At the outer end of a robot's upper arm, a carbon tube 56 mm outside and 52 inside, two forearms hang on ball studs. Measured from the tube's end and axis, the ball centres lie 8 mm beyond the end, 20 mm below the axis and 60 mm to either side; each stud has an M8 thread 15 mm long and a Ø14 collar that seats 27 mm from its ball's centre. Each ball takes up to 0.9 kN, the line through both must stay parallel to the shoulder axis, for which the tube has a Ø3 pin hole underneath, 12 mm from its end, and 180 heads are needed a year with as little moving mass as possible.

The stud seats fix a bar 66 mm long across the tube's end. I mill it in one piece with its spigot from 6061. The bar is 16 mm square, which gives each Ø14 collar a full seat and leaves 4 mm of metal round the M8 thread.

A ball's 0.9 kN acts 27 mm out, so 24 N m arrives at the seat. The threads are 17 mm deep, so the stud's whole thread engages. Both are cut in line, because they set the line of the balls.

The spigot is Ø51.8 and 25 mm long, which leaves 0.2 mm for glue, and its Ø46 bore leaves a 2.9 mm wall. Above the bar the end slopes back from 16 mm thick to 3 mm, since only the bar carries the studs. A Ø3 hole from below takes the pin that holds the angle while the glue cures.

The model, in CadQuery:

```python
"""Elbow head. About the tube's end: z along the tube, y up, the ball studs along x."""

import math
import cadquery as cq

ARM_L, BALL_DROP = 358, 20  # elbow balls along the arm tube, and under its axis
LEAD = 0.5  # lead-in chamfer
BOND = 0.2  # glue gap on a diameter
TUBE_PIN, TUBE_PIN_L = 3, 8  # clocks each end piece on its round tube while the glue cures
PRESS = 0.02  # holes for pressed m6 pins and bearings are so much under size
TAP_DRILL = {4: 3.3, 5: 4.2, 6: 5, 8: 6.8, 10: 8.5}
PITCH = {4: 0.7, 5: 0.8, 6: 1, 8: 1.25, 10: 1.5}
DRILL_POINT = 140
TUBE_D = 56
TUBE_BORE = 52
TUBE_TO = 350
HEAD_BAR, HEAD_HALF, HEAD_CROWN = 16, 33, 3
HEAD_SPIGOT_L, HEAD_BORE = 25, 46
ARM_PIN_AT = 12  # from each end of the tube, underneath: the balls lie parallel to the shoulder axis
STUD_TAP = 17


def sin(degrees):
    return math.sin(math.radians(degrees))


def cos(degrees):
    return math.cos(math.radians(degrees))


def tan(degrees):
    return math.tan(math.radians(degrees))


def turned(*outline):
    """A body of revolution about z from (radius, z) corners."""
    return cq.Workplane("XZ").polyline(outline).close().revolve(360, (0, 0), (0, 1))


def hole_depth(size, depth):
    return depth + 3 * PITCH[size]


def tapped(size, depth):
    """A blind thread down from z = 0, drilled three pitches deeper."""
    core, deep = TAP_DRILL[size] / 2, hole_depth(size, depth)
    return turned((0, 0), (size / 2, 0), (size / 2, -depth), (core, -depth), (core, -deep), (0, -deep - core / tan(DRILL_POINT / 2)))


def head_tangent():
    """Where the flank of the elbow head leaves its round crown."""
    low = HEAD_BAR / 2 - BALL_DROP
    return math.degrees(math.atan2(low, HEAD_HALF) + math.acos(TUBE_D / 2 / math.hypot(HEAD_HALF, low)))


r, a, high, low = TUBE_D / 2, head_tangent(), HEAD_BAR / 2 - BALL_DROP, -HEAD_BAR / 2 - BALL_DROP
spigot = (TUBE_BORE - BOND) / 2

head = (
    cq.Workplane("XY")
    .moveTo(r * cos(a), r * sin(a))
    .threePointArc((0, r), (-r * cos(a), r * sin(a)))
    .lineTo(-HEAD_HALF, high)
    .lineTo(-HEAD_HALF, low)
    .lineTo(HEAD_HALF, low)
    .lineTo(HEAD_HALF, high)
    .close()
    .extrude(HEAD_BAR)
)
slope = (
    cq.Workplane("YZ")
    .polyline([(high, HEAD_BAR), (r, HEAD_CROWN), (r, HEAD_BAR)])
    .close()
    .extrude(HEAD_HALF, both=True)
)
head = head.cut(slope).union(
    turned(
        (HEAD_BORE / 2, 0),
        (HEAD_BORE / 2, -HEAD_SPIGOT_L),
        (spigot - 2 * LEAD, -HEAD_SPIGOT_L),
        (spigot, 2 * LEAD - HEAD_SPIGOT_L),
        (spigot, 0),
    )
)
for s in (-1, 1):
    stud_hole = tapped(8, STUD_TAP).rotate((0, 0, 0), (0, 1, 0), s * 90)
    head = head.cut(stud_hole.translate((s * HEAD_HALF, -BALL_DROP, ARM_L - TUBE_TO)))
pin_hole = (
    cq.Workplane("XZ", origin=(0, -r, -ARM_PIN_AT))
    .circle((TUBE_PIN - PRESS) / 2)
    .extrude(-TUBE_PIN_L)
)

result = head.cut(pin_hole)
```
